The front wall of a barrow's tray overhangs the wheel and needs a prop on each side, standing on the frame rail below. Start from the M8 screw in the top of the rail, a 30 mm tube that rises 6.3 degrees toward the rear. The tray's M8 bolt, with an 8.3 mm square neck, is 239 mm above that screw and 14 mm behind it, in the same upright plane. There the wall's underside rises forward at 37 degrees. The tyre's side is 50 mm inboard of this plane. When the load slides forward in tipping, it can push each prop down with about 500 N. The distance between the bolts varies by a few millimetres from one barrow to the next. The props get knocked, and stand in rain and mud. Two per barrow makes 200,000 a year.

A bent strip does this with two bends and no welding. It is 30 mm wide and 2.5 mm thick, in galvanised DX51D, so it needs no coat afterwards. It is blanked, formed in one stroke and pierced.

The upright is 222 mm tall and stands behind the rail screw, so that its heel bears directly on the rail and the push does not have to pass through the screw. The end tabs are bent to the slopes of the rail and the wall.

A rounded rib, 5 mm high, makes the upright several times stiffer against knocks than flat strip. It runs out about 12 mm before the corners, so the bends stay in flat metal; their inside radius of 4 mm is kind to the zinc. The foot has a 9 mm round hole and the top an 18 mm slot, which takes up the variation.

The model, in FreeCAD:

```python
"""Stay."""

from math import sqrt
import FreeCAD as App
import Part
from FreeCAD import Vector

M8_HOLE = 9
TYRE_R = 187
TUBE_D = 30
RAIL_SLOPE, RAIL_RISE = 6.3, 45
SHEET = 0.8
FLOOR_Z = 295
STEP = 9
LEDGE_Z = FLOOR_Z + STEP
LEDGE_FRONT = 208
MOUTH_FRONT = -131
MOUTH_Z = 557
DIMPLE_DEPTH = 4.5
STAY_W, STAY_BEND_R, STAY_Y = 30, 4, -20
STAY_T = 2.5
STAY_FOOT_AT, STAY_TOP_AT = -46, 120  # the bolts: along the rail, and down the front wall
STAY_TIP, STAY_TIP_R = 15, 12
STAY_SLOT_L = 18  # the top bolt's neck slides in it until the stay fits
STAY_RIB_R, STAY_RIB_H, STAY_RIB_END = 11, 5, 22  # a round rib, whose ends are struck so far from the bends


def offset(plane, distance):
    """A plane moved along its normal."""
    return App.Placement(plane.multVec(Vector(0, 0, distance)), plane.Rotation)


def meet(plane, y):
    """The height at which the upright line at y meets a plane."""
    normal = plane.Rotation.multVec(Vector(0, 0, 1))
    return plane.Base.z - (y - plane.Base.y) * normal.y / normal.z


AXLE = App.Placement(Vector(0, 0, TYRE_R), App.Rotation(Vector(1, 0, 0), RAIL_SLOPE))
RAIL_TOP = offset(AXLE, RAIL_RISE + TUBE_D / 2)
FRONT_WALL = App.Placement(
    Vector(0, MOUTH_FRONT, MOUTH_Z),
    App.Rotation(Vector(0, 0, 1), Vector(0, MOUTH_Z - LEDGE_Z, LEDGE_FRONT - MOUTH_FRONT)),
)
STAY_HEEL = Vector(0, STAY_Y, meet(RAIL_TOP, STAY_Y))
PADS = offset(FRONT_WALL, -DIMPLE_DEPTH)
STAY_H = meet(offset(PADS, -SHEET), STAY_Y) - STAY_HEEL.z


def edges_at(shape, points):
    """The edges of a shape whose middles lie at the points."""
    return [e for e in shape.Edges if any((e.CenterOfMass - p).Length < 1e-4 for p in points)]


def bent_strip(corners, thickness, radius, width):
    """A strip along x, whose outer face runs through corners in y and z; the metal lies to its left."""
    outer = [Vector(0, y, z) for y, z in corners]
    ways = [(b - a).normalize() for a, b in zip(outer, outer[1:])]
    lefts = [Vector(0, -way.z, way.y) for way in ways]
    inner = [
        p + (a + b) * (thickness / (1 + a.dot(b)))
        for p, a, b in zip(outer, lefts[:1] + lefts, lefts + lefts[-1:])
    ]
    profile = Part.Face(Part.makePolygon(outer + inner[::-1] + outer[:1]))
    strip = profile.translated(Vector(-width / 2, 0, 0)).extrude(Vector(width, 0, 0))
    strip = strip.makeFillet(radius, edges_at(strip, inner[1:-1]))
    return strip.makeFillet(radius + thickness, edges_at(strip, outer[1:-1]))


def stay_corners():
    """y and z of the stay's outer face from its heel: foot tip, heel, shoulder, top tip."""
    toe = RAIL_TOP.multVec(Vector(0, STAY_FOOT_AT - STAY_TIP, 0)) - STAY_HEEL
    tip = PADS.multVec(Vector(0, STAY_TOP_AT - STAY_TIP, -SHEET)) - STAY_HEEL
    return [(toe.y, toe.z), (0, 0), (0, STAY_H), (tip.y, tip.z)]


def stay_rib(t):
    """The rib's hollow (t = 0) or its outside, with blended roots, on a pad that lies behind that face."""
    r = STAY_RIB_R - STAY_T + t
    low, high = STAY_RIB_END, STAY_H - STAY_RIB_END
    k = r * sqrt(0.5)
    bottom, top = Vector(0, 0, low - r), Vector(0, 0, high + r)
    profile = Part.Wire([
        Part.Arc(bottom, Vector(k, 0, low - k), Vector(r, 0, low)).toShape(),
        Part.LineSegment(Vector(r, 0, low), Vector(r, 0, high)).toShape(),
        Part.Arc(Vector(r, 0, high), Vector(k, 0, high + k), top).toShape(),
        Part.LineSegment(top, bottom).toShape(),
    ])
    rib = Part.Face(profile).revolve(Vector(0, 0, 0), Vector(0, 0, 1), 360)
    rib = rib.translated(Vector(0, STAY_RIB_R - STAY_RIB_H - STAY_T, 0))
    front = Part.makeBox(STAY_W, STAY_W, STAY_H, Vector(-STAY_W / 2, -t - STAY_W, 0))
    pad = Part.makeBox(
        STAY_W - 2, STAY_T / 2, STAY_H - STAY_RIB_END + 2,
        Vector(1 - STAY_W / 2, -t, STAY_RIB_END / 2 - 1),
    )
    rib = rib.common(front).fuse(pad)
    face = next(f for f in rib.Faces if len(f.Wires) > 1)
    root = min(face.Wires, key=lambda wire: wire.Length)
    return rib.makeFillet(STAY_BEND_R - t, root.Edges)


def stay_seats():
    """The two screws' seats, seen from the stay's heel."""
    return [
        App.Placement(plane.multVec(at) - STAY_HEEL, plane.Rotation)
        for plane, at in (
            (RAIL_TOP, Vector(0, STAY_FOOT_AT, STAY_T)),
            (PADS, Vector(0, STAY_TOP_AT, 0)),
        )
    ]


def slot(length, diameter, depth):
    """A slot along y, which goes depth each way from its plane."""
    r, s = diameter / 2, (length - diameter) / 2
    a, b = Vector(r, s, -depth), Vector(-r, s, -depth)
    c, d = Vector(-r, -s, -depth), Vector(r, -s, -depth)
    outline = Part.Wire([
        Part.Arc(a, Vector(0, s + r, -depth), b).toShape(),
        Part.LineSegment(b, c).toShape(),
        Part.Arc(c, Vector(0, -s - r, -depth), d).toShape(),
        Part.LineSegment(d, a).toShape(),
    ])
    return Part.Face(outline).extrude(Vector(0, 0, 2 * depth))


foot, top = stay_seats()
foot_hole = Part.makeCylinder(M8_HOLE / 2, 4 * STAY_T, Vector(0, 0, -2 * STAY_T))
foot_hole.Placement = foot
top_slot = slot(STAY_SLOT_L, M8_HOLE, 2 * STAY_T)
top_slot.Placement = top

stay = bent_strip(stay_corners(), STAY_T, STAY_BEND_R, STAY_W)
foot_end = min(stay.Faces, key=lambda face: face.CenterOfMass.y)
stay = stay.makeFillet(STAY_TIP_R, [e for e in foot_end.Edges if abs(e.CenterOfMass.x) > 1])
stay = stay.fuse(stay_rib(STAY_T)).cut(stay_rib(0))
stay = stay.cut(foot_hole).cut(top_slot).removeSplitter()

result = stay
Part.show(result)
```
